Electric cylinders push a robot's arm through forked hinges. This pin joins a cylinder's eye to its fork.

Datum: the middle of the fork.

- Fork: 40 wide over its ears, 20.6 between them, both bored 12.
- Eye: a spherical bearing with a bore of 12, its ball 10 wide, centred on the datum.
- Peak load: 4.7 kN across the pin, reversing as the arm moves.
- A fitter must be able to take it out to one side, on the robot, with simple tools, and it must not work out by itself.
- Greased at service; rain and sea air.
- Six a year.

Bending settles the material. Each ear takes 2.35 kN, and its middle lies 15.15 mm from the pin's. With the load spread over the 10 mm ball, the moment is 2350 × 12.65 = 30 Nm. On a 12 mm pin that is about 177 MPa, and it reverses. Soft stainless would have little left, so the pin is turned from 42CrMo4 and blackened; grease keeps rust off. Shear is only 21 MPa.

The shank is 11.96, so it slides through both ears and the ball by hand. A head of 18 × 3 stops it on one side. On the other, a groove of 10 mm takes a spring clip, which comes off with pliers. There is 40.2 between head and groove for the 40 mm fork, so the clip goes on without force. The end is chamfered to find the second ear.

The part in build123d (millimetres):

```python
"""Clevis pin."""

from functools import cache
from build123d import *

LEAD_IN = 0.5
SLIP = 0.04
PIN_D = 12
CLEVIS_T = 40


def turned(start, outside, inside=(), edge=LEAD_IN):
    """The half section of a round piece: steps of (diameter, length) up from z = start, outside and in, with its edges chamfered."""
    def side(steps):
        z, points = start, []
        for d, length in steps:
            points += [Vector(d / 2, z), Vector(d / 2, z + length)]
            z += length
        return points

    rim = side(outside) + side(inside or [(0, sum(length for _, length in outside))])[::-1]
    points = []
    for a, b, c in zip(rim[-1:] + rim[:-1], rim, rim[1:] + rim[:1]):
        if edge and b.X > 0 and (b - a).cross(c - b).Z > 0 and min((b - a).length, (c - b).length) > 2.2 * edge:
            points += [b + (a - b).normalized() * edge, b + (c - b).normalized() * edge]
        else:
            points.append(b)
    return Plane.XZ * Face(Wire.make_polygon(points))


CLIP_PLAY = 0.2
CLIP_12 = (10, 20, 1.2)


def clevis_pin(grip):
    with BuildPart() as part:
        steps = [(18, 3), (PIN_D - SLIP, grip + CLIP_PLAY), (CLIP_12[0], CLIP_12[2] + 0.05), (PIN_D - SLIP, 2.5)]
        revolve(turned(-grip / 2 - 3, steps), Axis.Z)
    return part.part


@cache
def make_clevis_pin():
    return clevis_pin(CLEVIS_T)


result = make_clevis_pin()
```
